Stores wants one lifting eye for all our slew drives. Three threaded studs get welded to it by their heads, pointing outward, and the fitter screws in whichever fits. This job is the ring itself.

Going round from the M20 stud, the M16 follows at 112° and the M10 at 245°. Their heads are flat: 30 mm round for the M20, hexagons of 23.8 and 17.5 mm across flats for the others. The heaviest drive weighs 250 kg, so allow 2.5 kN, pulled in the ring's plane. A crane hook needs a 60 mm opening. It is used in the shop and the yard. We need 500 a year.

It must weld easily and take 2.5 kN, so I use S355, turned from tube, which leaves little to bore out.

The ring is 76 mm outside, 60 mm inside and 22 mm wide, with chamfered edges and a shallow round groove, 3 mm deep, about the outside. The worst pull is square to the M20 stud: beside that stud's head the ring then bends with about 0.44 × 2,500 N × 33.5 mm = 37 N·m. The grooved section has a modulus of about 141 mm³, so the stress is about 260 MPa, three quarters of yield and to be tested.

Three flats, 36.5 mm from the centre, are milled at the studs' angles while the ring still has its stub to be held by. They give each flat head a seat, so that it stands square before welding.

The model, in build123d:

```python
"""Eye ring."""

from build123d import *

EDGE = 1  # chamfer of machined edges
EYE_D, EYE_BORE, EYE_WIDTH, EYE_GROOVE_R, EYE_GROOVE_DEPTH, EYE_FLAT_R = 76, 60, 22, 9, 3, 36.5
EYE_STUDS = {20: (30, 20, -90), 16: (60, 10, 22), 10: (46, 12, 155)}  # thread: length, height of the head, angle on the ring

with BuildPart() as eye:
    Cylinder(EYE_D / 2, EYE_WIDTH)
    Hole(EYE_BORE / 2)
    chamfer(eye.edges().filter_by(GeomType.CIRCLE), EDGE)
    Torus(EYE_D / 2 - EYE_GROOVE_DEPTH + EYE_GROOVE_R, EYE_GROOVE_R, mode=Mode.SUBTRACT)
    # A flat for each stud's head
    with Locations([Rot(0, 0, angle) * Pos(EYE_FLAT_R, 0, 0) for _, _, angle in EYE_STUDS.values()]):
        Box(EYE_WIDTH, EYE_BORE, EYE_BORE, align=(Align.MIN, Align.CENTER, Align.CENTER), mode=Mode.SUBTRACT)

result = eye.part
```
